Please design the panel that closes the front of a forklift's seat hood, between footwell and engine bay. Measure from its bottom middle on the floor: y to the left, h up the panel.

It stands between the hood's two flanks, with inner faces at y ±383, and under the hood's top, at h 262.3. The inside corners up there have a radius of 12. The whole plane leans forward by 7.6°. These measures lie in the plane of the flanks' front edges; the panel's face is set back 3.2 behind it.

Two units mount behind it and are used from the footwell:
- Fuse box, 600 g: lid 96 × 84 with corners of 4, centred at y 260, h 135, on a body of 112 × 100 that lies against the panel's back; M5 threads 66 to each side.
- Battery isolator, 220 g: neck 24 across at y 140, h 135, on a body of 62 × 50 that lies against the panel's back; M5 threads 22 to each side.

Heels will kick it, and engine heat and spray stay behind it. One per truck, 150 a year.

The opening is flat and framed on three sides, so a flat blank is enough: S235 sheet, 3 thick, laser cut and welded in between the flanks. Once it is welded, the hood's own folds stiffen it against heels, and it needs no flanges of its own.

It is 765 wide, 0.5 short of each flank. As it leans and is set back, its rear edge ends 1 below the hood's top, and its front edge 0.6 above the floor. At 766 wide, flush with both flanks, and 0.8 higher, with only 0.2 left at the top, slight errors in the bends could keep it from going in. The welds bridge the gaps at the flanks and the top. The slit at the floor gets no weld and would let spray through, so it must be closed with a bead of sealant once this fixed part of the hood stands on the truck. The upper corners have the hood's inside radius of 12.

The fuse lid's window is 97 × 85, half a millimetre larger all round, which keeps fingers out of the engine bay. The box's body laps 7.5 over its edges from behind, and keeps spray in. The isolator's neck passes a 25 hole, which its body covers from behind. The four screw holes are 5.5 for M5, so both units can be shifted a little until lid and key sit centrally.

The model, in OpenSCAD:

```openscad
// Hood front. x = 0 is the plane of the flanks' front edges, z = 0 the floor; the panel's face stands 3.2 behind that plane.

$fn = 96;

SIDES = [-1, 1];
FLOOR_Z = 752;
FLOOR_T = 5;
HOOD_Z = 1020;
HOOD_Y = 386;
HOOD_T = 3;
HOOD_R = 12;
HOOD_FRONT = [-506, -541];
FUSE_AT = [260, 135];
FUSE_LID = [96, 84];
FUSE_SCREW = 66;
ISOLATOR_AT = [140, 135];
ISOLATOR_SCREW = 22;

FLOOR_TOP = FLOOR_Z + FLOOR_T;
HOOD_LEAN = atan2(HOOD_FRONT[0] - HOOD_FRONT[1], HOOD_Z - FLOOR_TOP);

half = HOOD_Y - HOOD_T - 0.5;  // the welds bridge 0.5 at each flank
height = (HOOD_Z - HOOD_T - FLOOR_TOP) / cos(HOOD_LEAN) - 1.8;  // leaves 1 between the rear edge and the hood's top

// The panel's outline, with its top corners rounded.
module outline() {
    hull() {
        translate([-half, 0.2])
            square([2 * half, 1]);
        for (s = SIDES)
            translate([s * (half - HOOD_R), height - HOOD_R])
                circle(r = HOOD_R);
    }
}

module rounded(width, height, radius) {
    offset(r = radius)
        square([width - 2 * radius, height - 2 * radius], center = true);
}

// Screw holes at a distance to each side of a centre.
module screws(centre, distance) {
    for (s = SIDES)
        translate([centre[0] + s * distance, centre[1]])
            circle(d = 5.5);
}

translate([-3.2 - HOOD_T, 0, 0])
    rotate([90, 0, 90])
        linear_extrude(height = HOOD_T)
            difference() {
                outline();
                translate(FUSE_AT)
                    rounded(FUSE_LID[0] + 1, FUSE_LID[1] + 1, 4);
                screws(FUSE_AT, FUSE_SCREW);
                translate(ISOLATOR_AT)
                    circle(d = 25);
                screws(ISOLATOR_AT, ISOLATOR_SCREW);
            }
```
